- Sits in the head of a swinging leg, 26.5 mm above the hip axis. It guides a locking pin and holds the end of a wire rope.
- Head: 25 mm thick, with a hole reamed to 11.98 mm right through.
- Inboard of the head is an 8 mm gap, then a fixed plate that the part must never touch.
- Rope eye: 12.2 mm bore, 6 mm thick, centred in that gap; it turns on the part by up to 19° each way.
- Locking pin: 8 mm, pushed in by hand from outside, through the part and into the plate.
- Rope pull: 60 N·m at the hip, or 2.26 kN across the axis.
- Greased once a year; 400 needed a year.

One plain tube does both jobs. It is turned from bar to 12.02 mm, a press fit in the head, and bored 8.2 mm for the pin. At 32 mm long it fills the head and stands out 7 mm. That carries almost the full width of the rope eye and stays 1 mm clear of the fixed plate.

The rope pulls 4 mm from the head's face, so the bending moment is 2260 × 4 = 9 N·m. The ring section has a modulus of 134 mm³, which gives 68 MPa. The press fit asks far more: its 0.04 mm of interference, in a head that is also 25 mm wide, presses on the tube with about 160 MPa and squeezes the wall at the bore to about 600 MPa. Mild steel yields at 235 MPa, so strength does decide the steel: 42CrMo4, bought quenched and tempered, yields at 750 MPa or more. The eye rubs on the outside and the pin on the inside, and there too 42CrMo4 wears less than mild steel would.

Both ends have a 0.3 mm chamfer, to start the press fit and lead the pin in. The surface is blackened.

CAD program (CadQuery, mm):

```python
"""Lock bush. The lock pin passes through it, and its inner end carries the rope's eye.

z runs inboard along the bush, from its outer end, which is flush with the head's outer face.
"""

import cadquery as cq

SMALL_EDGE = 0.3
LOCK_HOLE = 8.2
STOP_D = 12
DOWEL_GRIP = 0.02  # the head's hole is reamed so much under 12 mm, and the bush is turned so much over
LOCK_BUSH_L = 32

result = (
    cq.Workplane("XY")
    .circle((STOP_D + DOWEL_GRIP) / 2)
    .circle(LOCK_HOLE / 2)
    .extrude(LOCK_BUSH_L)
    .faces("<Z or >Z")
    .edges()
    .chamfer(SMALL_EDGE)
)
```
